Each levelling rod of our robot needs an end that turns on a fixed pin. Datum is the face the pin stands on. Two sealed ball bearings 6004 (20 x 42 x 12 mm) sit side by side on the pin, from 4.5 to 28.5 mm. The eye has a lane 36 mm wide to turn in, counted from the same face.

The rod is 16 mm thick, with an M16 x 1.5 thread 38 mm long, and its tip lies 40 mm from the pin's axis in the nominal setting. It needs a few millimetres more room to screw in, and an 8 mm lock nut. Load is up to 1.4 kN along the rod, both ways. Bearings should be replaceable in the field. Two per robot make 240 a year.

Two bearings side by side keep the eye from tipping on its pin, and they set its width: a 2 mm shoulder, 24 mm of bearings, a circlip groove and a 3 mm lip make 31 mm. That leaves 2.5 mm free on each side of the lane. With the circlip out, a drift through the 36 mm mouth drives the bearings out.

The ring has 26 mm radius, so 5 mm of C45 stands round the bearings, ample for 1.4 kN. A 24 mm round socket reaches 62 mm from the axis. Its M16 x 1.5 thread is 26 mm deep, so the rod holds by 22 mm and can go in 4 mm further. Fillets of 10 mm lead the pull from socket to ring. The eye is milled from bar, and its edges are tumbled.

The model, in FreeCAD:

```python
"""Fine rod eye. z = 0 is the eye's own face beside the shoulder, 2.5 mm from the face the pin stands on; the pin's axis is z, and the rod lies along +x."""

import math
import FreeCAD as App
import Part
from FreeCAD import Vector


def polar(radius, angle, centre=(0, 0)):
    return Vector(centre[0] + radius * math.cos(math.radians(angle)), centre[1] + radius * math.sin(math.radians(angle)), 0)


LEAD = 0.8  # lead-in of milled seats
RUN_OUT = 3  # pitches of drilled hole under a thread
EYE_SHOULDER = 2
EYE_LIP = 3
ROD_D = 16
ROD_PITCHES = (1.5, 2)  # of a rod's two ends: a turn of the rod sets its length by 0.5, and so levels the flange
EYE_R, EYE_W, SOCKET_D, SOCKET_END, EYE_THREAD = 26, 31, 24, 62, 26
EYE_SHANK, EYE_FILLET = 30, 10
ROD_BEARING, ROD_CLIP = (20, 42, 12, 27), (44.5, 1.75, 1.85, 5.9, 4.1)  # 6004


def eye_profile():
    """The eye and its square shank, with fillets between them."""
    half = SOCKET_D / 2
    fillet_y = half + EYE_FILLET
    fillet_x = math.sqrt((EYE_R + EYE_FILLET) ** 2 - fillet_y ** 2)
    angle = math.degrees(math.atan2(fillet_y, fillet_x))

    shank_end = Vector(EYE_SHANK, half, 0)
    on_shank = Vector(fillet_x, half, 0)
    middle = polar(EYE_FILLET, (angle - 270) / 2, (fillet_x, fillet_y))
    on_eye = polar(EYE_R, angle)

    def opposite(p):
        return Vector(p.x, -p.y, 0)

    return Part.Face(Part.Wire([
        Part.LineSegment(opposite(shank_end), shank_end).toShape(),
        Part.LineSegment(shank_end, on_shank).toShape(),
        Part.Arc(on_shank, middle, on_eye).toShape(),
        Part.Arc(on_eye, Vector(-EYE_R, 0, 0), opposite(on_eye)).toShape(),
        Part.Arc(opposite(on_eye), opposite(middle), opposite(on_shank)).toShape(),
        Part.LineSegment(opposite(on_shank), opposite(shank_end)).toShape(),
    ]))


def bearing_eye(body, low, high, bearing, clip, shoulder=EYE_SHOULDER, count=2):
    """Room for bearings between a shoulder and a circlip."""
    radius = bearing[1] / 2
    body = body.cut(Part.makeCylinder(radius, high - low - shoulder, Vector(0, 0, low + shoulder)))
    body = body.cut(Part.makeCylinder(radius - EYE_LIP, high - low, Vector(0, 0, low)))
    body = body.cut(Part.makeCone(radius, radius + LEAD, LEAD, Vector(0, 0, high - LEAD)))
    return body.cut(Part.makeCylinder(clip[0] / 2, clip[2], Vector(0, 0, low + shoulder + count * bearing[2])))


def socket_cylinder(diameter, start, end):
    """A cylinder on the rod's axis."""
    cylinder = Part.makeCylinder(diameter / 2, end - start, Vector(0, 0, start))
    return cylinder.transformed(socket.toMatrix())


pitch = ROD_PITCHES[0]

# x, y and z of the socket lie along y, z and x of the eye
socket = App.Placement(Vector(0, 0, EYE_W / 2), App.Rotation(Vector(1, 1, 1), 120))

eye = eye_profile().extrude(Vector(0, 0, EYE_W))
eye = eye.fuse(socket_cylinder(SOCKET_D, EYE_SHANK, SOCKET_END))
eye = bearing_eye(eye, 0, EYE_W, ROD_BEARING, ROD_CLIP)
eye = eye.cut(socket_cylinder(ROD_D, SOCKET_END - EYE_THREAD, SOCKET_END))
eye = eye.cut(socket_cylinder(ROD_D - pitch, SOCKET_END - EYE_THREAD - RUN_OUT * pitch, SOCKET_END))

result = eye
Part.show(result)
```
